Keeps a turning hose port on the neck of a pool cleaner's turbine cover.

- Datum: the neck's top face, on its axis.
- The neck is ABS, 44.9 mm outside and 39.9 mm in the bore.
- The port has a flange, 42.4 mm across and 2.5 thick, lying on the neck. Above it the port is 39.6 mm across.
- The port must turn freely with the hose, in water with fine sand.
- The outer cover comes down last. Its deck has its underside 6.0 above the datum, with a 58.3 mm hole round the port.
- The turbine cover only sits in a rebate 3 mm deep, and must not be pulled out of it.
- Load: 40 N upward if someone hauls the cleaner by its hose.
- Never opened in service. 20,000 a year.

Two things must be held down: the port on its neck, and the turbine cover in its rebate. One ring does both.

It is moulded in ABS so that it can be solvent-welded to the ABS neck. Its skirt reaches 4 mm down the neck. Over the flange there is 2.8 mm of room for 2.5 mm, so the port has 0.3 mm of end play. The 40.2 mm opening leaves 0.3 mm all round the port and still covers the flange by 1.1 mm.

A brim 62 mm across lies under the deck, 1.85 mm wider than the hole on each side. Its top is 5.3 mm above the neck, 0.7 mm below the deck. A pull on the hose closes that gap and then goes into the outer cover, long before the turbine cover has risen its 3 mm. The ring is round and parted under the brim, so a plain two-part mould makes it.

The part in build123d (millimetres):

```python
"""Swivel ring. Solvent-welded to the neck, it holds the port's flange with end play; z = 0 lies on the neck.
Its brim lies under the shroud's deck, so that a pull on the hose can't lift the turbine cover out of its rebate."""

from build123d import *

WALL = 2.5
PLAY = 0.3  # running play: on the diameter in the neck's bore, on each side in the ring's opening; and end play
PORT_ROOT_D = 39.6
FLANGE_D = 42.4
BRIM_D = 62
NECK_D = PORT_ROOT_D + PLAY + 2 * WALL


def outline(points, plane=Plane.XY):
    """A face through corners (u, v), rounded corners (u, v, radius), middles of arcs ("via", u, v) and lists of spline points."""
    edges, rounds, last, middle = [], [], None, None
    at = lambda p: Vector(p[0], p[1])
    for p in [*points, points[0][0] if isinstance(points[0], list) else points[0][:2]]:
        if p[0] == "via":
            middle = at(p[1:])
            continue
        here = at(p[0] if isinstance(p, list) else p)
        if last is not None and (here - last).length > 1e-6:
            edges.append(Edge.make_line(last, here) if middle is None else Edge.make_three_point_arc(last, middle, here))
        if isinstance(p, list):
            edges.append(Edge.make_spline([at(q) for q in p]))
            here = at(p[-1])
        elif len(p) == 3:
            rounds.append((here, p[2]))
        last, middle = here, None
    face = Face(Wire(edges))
    for corner, radius in rounds:
        face = face.fillet_2d(radius, [face.vertices().sort_by_distance(corner)[0]])
    return plane * (face if face.normal_at().Z > 0 else -face)


def half_section(points):
    """An outline in (r, z), to be revolved about z."""
    return outline(points, Plane.XZ)


r, seat, room, hole = NECK_D / 2 + WALL, NECK_D / 2 + 0.04, WALL + PLAY, PORT_ROOT_D / 2 + PLAY
with BuildPart() as ring:
    revolve(half_section([(seat + 0.5, -4), (r - 0.15, -4), (r, room, 1), (BRIM_D / 2, room), (BRIM_D / 2 - 0.05, room + WALL),
                          (hole + 0.05, room + WALL), (hole, room), (FLANGE_D / 2 + 0.7, room), (FLANGE_D / 2 + 0.75, 0),
                          (seat, 0), (seat + 0.05, -3.4)]))

result = ring.part
```
